- Two of these carry the landing gear of a toy helicopter; the third stands upright as tail post. 120,000 a year.
- Datum: middle of the beam, x along it. Holes are 8 mm, on a 10 mm grid.
- Landing gear: leg pins enter sideways at x 0 and 20; deck pins enter at right angles to them at x -10 and 10. The one at x -10 snaps in: its collar, 8.6 mm wide and 1.1 mm thick, lies half in this beam, and its barbs spring out in the last 0.8 mm of the hole.
- Tail post: its end at x 25 plugs straight into an 8 mm hole, 10 mm deep, with no loose pin. A cross axle 7.5 mm over the arms turns freely at x 10, square to the boom. The axle's 8.5 mm collar sinks partly into the hole's mouth.
- The free end should accept another beam's peg.
- Neighbours lie against all four sides, on 10 mm spacing.
- About 25 N of push per peg; up to 60 °C.

Pins arrive from two directions, so the holes alternate: three one way at x -20, 0 and 20, and two across at -10 and 10. A hollow oval peg, 4.5 mm long, stands on one end and a matching socket lies in the other.

Solid ABS round crossing holes would sink as it cools. I open two sides instead, with pockets 3.5 mm deep that leave 1 mm plates and a 3 mm web. Each hole keeps a tube 9.9 mm across, about 1 mm of wall. The mould halves form the open sides; four square slides form the cross holes, the socket and the hollow of the peg.

The cross holes narrow to about 7.86 mm, so the 7.5 mm axle turns with 0.36 mm of play. Their mouths are recessed 8.8 mm wide and 0.8 mm deep, for the collars and for the barbs of the pin at x -10. The hole beside the socket has only a chamfer.

The model, in FreeCAD:

```python
"""Dual beam. Three holes along z and two along y, a peg at +x and a socket at -x."""

import FreeCAD as App
import Part
from FreeCAD import Vector
from math import radians, tan

PITCH = 10
HOLE = 8
MOUTH, MOUTH_FLOOR, MOUTH_DEPTH = 8.8, 8.75, 0.8  # recess for the collars of pins and axles
PEG_OVAL = ((8.1, 7.8), (8.1, 7.5))
PEG_LENGTH, PEG_BORE, PEG_EDGE = 4.5, 5.8, 0.5
DRAFT = 0.5
SLOPE = tan(radians(0.8))  # holes narrow from each mouth
SOCKET, SOCKET_CHAMFER = PEG_LENGTH + 0.1, 0.35
HALF = PITCH / 2
DUAL_HOLES = 5
PLATE, TUBE = 1, 9.9  # walls of the open-sided beams
POCKET_WEB = 3
X, Y, Z = Vector(1, 0, 0), Vector(0, 1, 0), Vector(0, 0, 1)


def row(count):
    """Places on the kit's pitch, about 0."""
    return [(k - (count - 1) / 2) * PITCH for k in range(count)]


def bar(length, width, z):
    x, y = length / 2, width / 2
    return Part.makePolygon([Vector(-x, -y, z), Vector(x, -y, z), Vector(x, y, z), Vector(-x, y, z), Vector(-x, -y, z)])


def drafted(length, width, start, stop):
    """A block that narrows from height start to height stop."""
    inset = abs(stop - start) * tan(radians(DRAFT))
    return Part.makeLoft([bar(length, width, start), bar(length - 2 * inset, width - 2 * inset, stop)], True, True)


def kit_hole(place, axis, height=PITCH, recess=MOUTH_DEPTH):
    """A through hole with a recess at both mouths; one that a socket crosses has only a chamfer, which still takes the 8.5 mm bead round the middle of a leg pin."""
    r, face = HOLE / 2, height / 2
    if recess:
        depth, neck, mouth = recess, r - SLOPE * recess, (MOUTH_FLOOR / 2, MOUTH / 2)
    else:
        depth, neck, mouth = SOCKET_CHAMFER, r, (r, r + SOCKET_CHAMFER)
    cones = []
    for way in (axis, axis * -1):
        cones.append(Part.makeCone(r - SLOPE * face, neck, face - depth, place, way))
        cones.append(Part.makeCone(mouth[0], mouth[1], depth, place + way * (face - depth), way))
    return cones[0].multiFuse(cones[1:])


def oval(length, sizes):
    """An oval stub up from z = 0 with a rounded tip; its long diameter lies along y."""
    wires = []
    for z, (long, short) in zip((0, length), sizes):
        ellipse = Part.Ellipse(Vector(0, long / 2, z), Vector(-short / 2, 0, z), Vector(0, 0, z))
        wires.append(Part.Wire(ellipse.toShape()))
    stub = Part.makeLoft(wires, True)
    tip = [e for e in stub.Edges if e.CenterOfMass.z > length - 0.01]
    return stub.makeFillet(PEG_EDGE, tip)


def peg(placement, length=PEG_LENGTH):
    """A hollow peg for the kit's hole."""
    r = PEG_BORE / 2
    tube = oval(length, PEG_OVAL)
    tube = tube.fuse(Part.makeCylinder(HOLE / 2 + 0.1, 0.2, Vector(0, 0, -0.2)))  # fills the draft of the face under it
    tube = tube.cut(Part.makeCone(r - SLOPE * length, r, length))
    return tube.transformed(placement.toMatrix())


def socket(origin, way, depth=SOCKET):
    """A hole for the kit's peg in an end face that looks along way."""
    return Part.makeCone(HOLE / 2 + SLOPE, HOLE / 2 - SLOPE * depth, depth + 1, origin + way, way * -1)


upright, across = row(DUAL_HOLES)[::2], row(DUAL_HOLES)[1::2]
end = DUAL_HOLES * HALF
beam = drafted(2 * end, PITCH, 0, HALF).fuse(drafted(2 * end, PITCH, 0, -HALF)).removeSplitter()

depth = (PITCH - POCKET_WEB) / 2
for side in (1, -1):
    pocket = drafted(upright[-1] - upright[0], PITCH - 2 * PLATE, side * HALF, side * (HALF - depth))
    for x in upright:
        pocket = pocket.cut(Part.makeCone(TUBE / 2, TUBE / 2 + depth * tan(radians(DRAFT)), depth, Vector(x, 0, side * HALF), Z * -side))
    beam = beam.cut(pocket)

tubes = [Part.makeCylinder(TUBE / 2, PITCH - PLATE, Vector(x, -(PITCH - PLATE) / 2, 0), Y) for x in across]
beam = beam.multiFuse(tubes).removeSplitter()

for x in upright[1:]:
    beam = beam.cut(kit_hole(Vector(x, 0, 0), Z))
beam = beam.cut(kit_hole(Vector(upright[0], 0, 0), Z, recess=0))
for x in across:
    beam = beam.cut(kit_hole(Vector(x, 0, 0), Y))

beam = beam.fuse(peg(App.Placement(Vector(end, 0, 0), App.Rotation(Y, 90)))).removeSplitter()
beam = beam.cut(socket(Vector(-end, 0, 0), X * -1))

result = beam
Part.show(result)
```
